32,000 a year of a small plain bearing, for rollers that turn on fixed 10 mm stainless axles in a pool robot.

It sits in a plastic hub, 20 mm outside, with a 14 mm bore 4.6 mm long. Behind that bore the hub opens to at least 15.3 mm. Take the hub's outer face as z = 0, positive outward. A fixed part stands at z = 2.5; the bearing must keep the hub from rubbing on it.

The roller turns at 47 rpm. The belt loads the bearing with about 80 N in normal running and 350 N for moments in a stall. It runs in pool water with fine grit, without grease.

A mechanic should be able to change it by hand once the axle is out, yet it must never work loose while the axle is in.

"Loose without the axle, locked with it" leads to a slit bush with a barb. Acetal runs on steel in water without grease and springs well enough to clip.

The barb is 14.8 mm across and must pass a 14 mm bore, so the ring has to close by π x 0.8 = 2.5 mm. The slit is 2.8 mm wide at its narrowest. With the axle in, the 10.3 mm bore can close by only 0.3 mm in diameter. The barb then still measures 14.5 mm and cannot come out.

The bore bears over 7.6 mm: 80 / (10 x 7.6) = 1.1 MPa at 0.025 m/s, which is mild. A stall brings 4.6 MPa for a moment. The 0.3 mm of play lets grit wash through.

A collar 19 mm across and 2 mm thick takes the side thrust and leaves 0.5 mm to the fixed part. Both ends of the bore are chamfered for the axle.

The part in CadQuery (millimetres):

```python
"""Roller bush. A slit bush that clips into its hub, where the axle keeps it spread; z = 0 is under its collar"""

import cadquery as cq

RIB_DRAFT = 0.6
HUB_D = 20
BUSH_D, BUSH_BORE, BUSH_LENGTH, BUSH_COLLAR = 14, 10.3, 7, 2
BUSH_SEAT, BUSH_PLAY, BUSH_BARB, BUSH_SLIT = 4.6, 0.2, 0.4, 2.8


r, outside, barb, catch = BUSH_BORE / 2, BUSH_D / 2 - 0.03, BUSH_D / 2 + BUSH_BARB, -BUSH_SEAT - BUSH_PLAY
bush = (
    cq.Workplane("XZ")
    .polyline([(r, 0.7 - BUSH_LENGTH), (r + 0.5, -BUSH_LENGTH), (outside - 0.3, -BUSH_LENGTH), (barb, catch - 0.6), (barb, catch), (outside, catch), (outside, 0),
               (HUB_D / 2 - 0.5, 0), (HUB_D / 2 - 0.5, BUSH_COLLAR), (r + 0.5, BUSH_COLLAR), (r, BUSH_COLLAR - 0.7)])
    .close()
    .revolve(360, (0, 0, 0), (0, 1, 0))
)
slit = (
    cq.Workplane("XY", origin=(-HUB_D / 2, 0, -BUSH_LENGTH))
    .rect(HUB_D, BUSH_SLIT + 0.2)
    .extrude(BUSH_LENGTH + BUSH_COLLAR, taper=RIB_DRAFT)
)

result = bush.cut(slit)
```
